Customers fix their tools to our electric cylinder with an M12 x 1.75 male thread, and this piece provides it at the end of a hollow rod.

Zero is the rod's front face. The rod is 29.97 mm across and has an M22 x 1 internal thread 8.5 mm deep, with a mouth chamfered to 22.4 mm. The piece must pass back through a 30 mm bush when the drive is taken out. It is put in once, with threadlocker.

Someone will tighten a nut on the thread, and that torque must not reach the rod's guides, so a common spanner has to be able to hold the piece. Tools and nuts need at least 15 mm of thread. Loads are 800 N of pull, 1,700 N of push toward the rod, and 250 N sideways at the tip. It sees damp hands and workshop air. We need 2,000 a year.

It is turned from 303 bar in one piece, stud, collar and plug, so no joint lies between stud and plug. 303 cuts cleanly and, once passivated, needs no coating on its threads.

The 25 mm collar seats on the rod's face and carries the push: 1,700 N on the ring from 22.4 to 25 mm is about 18 MPa. It stays inside the 30 mm bush. The two 22 mm flats go 11 mm into its 12.5 mm thickness, so 1.5 mm of full collar remains against the rod and the seat is unbroken. The spanner sets their length: a common 22 mm one is about 10 mm thick, and once a tool sits on the collar, the flats are all the room its jaws have. A 2.5 mm collar with 1.8 mm flats would leave them over 8 mm short. The price is a stud that starts 12.5 mm ahead of the rod's face, 10 mm further out than with the thin collar.

The stud is 20 mm long. Behind the thread is a 9.5 mm neck with a 0.5 mm root fillet, which eases the stress at the collar. The thread's root is only 9.86 mm across, so a thicker neck, of 11.4 mm say, would give the threading tool no run-out. With 250 N at the tip, the first thread root sees 250 x 17.5 / 94 = 47 MPa, and the neck sees 250 x 20 / 84 = 60 MPa at the collar, well under the 190 MPa at which 303 may yield. The M22 x 1 plug is 8 mm long, with a relief behind the collar so that it seats flat.

The part in CadQuery (millimetres):

```python
"""Rod end. z = 0 is the collar's back; the stud is M12 x 1.75."""

import math
import cadquery as cq

EDGE = 0.3  # broken edges
STUD = (12, 1.75)
PLUG_THREAD = (22, 1)
RELIEF_W = 1.6  # thread reliefs
STUD_L = 20
STUD_NECK_D, STUD_NECK_L, STUD_NECK_R = 9.5, 2.5, 0.5  # under the thread's root, so that the threading tool runs out
STUD_CHAMFER = 1.2
STUD_DEPTH, STUD_ROOT = 1.07, 0.3  # the groove of the ISO thread
COLLAR_D, COLLAR_T = 25, 12.5
FLATS_AF, FLATS_DEPTH = 22, 11  # held with a common spanner, 10 thick, while a nut is tightened on the stud
PLUG_L = 8


def relief_d(thread):
    """Diameter of the relief behind an outside thread."""
    return thread[0] - 1.4 * thread[1]


def half_section(points):
    """A turned piece's section from (diameter, z) corners."""
    return cq.Workplane("XZ").polyline([(d / 2, z) for d, z in points]).close()


tip = -COLLAR_T - STUD_L
neck = -COLLAR_T - STUD_NECK_L
pitch, root_r = STUD[1], STUD[0] / 2 - STUD_DEPTH
flank = (STUD_DEPTH + 0.1) * math.tan(math.radians(30))

# one turn of the stud's thread
turn = cq.Wire.makeHelix(pitch, pitch, root_r)
groove = (
    cq.Workplane("XZ")
    .polyline([
        (root_r, -STUD_ROOT / 2),
        (root_r + STUD_DEPTH + 0.1, -STUD_ROOT / 2 - flank),
        (root_r + STUD_DEPTH + 0.1, STUD_ROOT / 2 + flank),
        (root_r, STUD_ROOT / 2),
    ])
    .close()
    .sweep(cq.Workplane(obj=turn), isFrenet=True)
    .val()
)
thread = (
    cq.Workplane("XY")
    .pushPoints([(0, 0, neck - pitch * (k + 1)) for k in range(round((neck - tip) / pitch) + 1)])
    .eachpoint(lambda loc: groove.moved(loc))
)

# spanner flats
flats = (
    cq.Workplane("XY")
    .workplane(offset=-COLLAR_T)
    .pushPoints([((FLATS_AF + COLLAR_D) / 2, 0), (-(FLATS_AF + COLLAR_D) / 2, 0)])
    .rect(COLLAR_D, COLLAR_D)
    .extrude(FLATS_DEPTH)
)

end = (
    half_section([
        (0, tip), (STUD[0] - 2 * STUD_CHAMFER, tip), (STUD[0], tip + STUD_CHAMFER), (STUD[0], neck), (STUD_NECK_D, neck), (STUD_NECK_D, -COLLAR_T),
        (COLLAR_D - 2 * EDGE, -COLLAR_T), (COLLAR_D, EDGE - COLLAR_T), (COLLAR_D, 0), (relief_d(PLUG_THREAD), 0), (relief_d(PLUG_THREAD), RELIEF_W),
        (PLUG_THREAD[0], RELIEF_W), (PLUG_THREAD[0], PLUG_L - 0.7), (PLUG_THREAD[0] - 1.4, PLUG_L), (0, PLUG_L)])
    .revolve(360, (0, 0, 0), (0, 1, 0))
    .edges(cq.selectors.BoxSelector(
        (-STUD_NECK_D, -STUD_NECK_D, -COLLAR_T - 0.1),
        (STUD_NECK_D, STUD_NECK_D, -COLLAR_T + 0.1),
        boundingbox=True))
    .fillet(STUD_NECK_R)
    .cut(thread)
    .cut(flats)
)

result = end
```
